- The outer tube of a telescopic strut: it guides the moving end, covers the screw drive and keeps grease inside.
- Datum: the shoulder of the fork that this tube is fixed to, 25 mm across. Distances run down from it, at mid stroke.
- Fork: outside thread M23.5 × 0.5 ending 3 mm down, then a centring rim of 22.98 mm to 5 mm down.
- The tube slides on a fixed bronze bush, 22.92 mm across, from 13 to 42.5 mm down.
- Stroke ±7.5 mm at 10 mm/s. The bush must stay covered throughout.
- The strut's thrust goes through the fork, not this tube; it takes side loads only.
- Clean room, no rubber seals.
- 600 a year.

At full extension the bush's lower end lies 42.5 + 7.5 = 50 mm below the shoulder. The tube is 50.5 mm long, so the bush never comes out.

The bore is 23 mm. Over the 22.92 mm bush that leaves 0.04 mm on each side: enough to slide, and narrow enough, I expect, to hold grease without a seal; that is still to be tested. The same bore takes the fork's 22.98 mm rim, so guide and fork share one centre and the thread only pulls them together.

The outside is 25 mm, flush with the fork, which gives a 1 mm wall. The M23.5 × 0.5 thread is 3.3 mm long and leaves 0.75 mm beside its roots. A coarser thread would cut deeper into that wall.

It is turned from 304 stainless and passivated, with no plating to flake. Chamfers of 0.3 mm lead the bush in and take off the outer edges.

The part in CadQuery (millimetres):

```python
"""Sleeve. z = 0 is its open lower end, and z runs up to the threaded end, which meets the fork's shoulder at z = 50.5.
top_shoulder and top_plug are measured from the fork's own pin; only their difference, the thread's length, counts here."""

import cadquery as cq

lead_in = 0.3                         # chamfer on both outer edges and on the bore's lower mouth
top_shoulder = 12.5
top_thread = 23.5
top_plug = 15.8
sleeve_d, sleeve_bore, sleeve_len = 25, 23, 50.5

plug = top_plug - top_shoulder
sleeve = (
    cq.Workplane("XY")
    .circle(sleeve_d / 2)
    .extrude(sleeve_len)
    .edges("%CIRCLE")
    .chamfer(lead_in)
    .faces(">Z")
    .workplane()
    .hole(sleeve_bore)
    .faces(">Z")
    .workplane()
    .hole(top_thread, plug)
    .faces("<Z")
    .edges(cq.selectors.RadiusNthSelector(0))
    .chamfer(lead_in)
)

result = sleeve
```
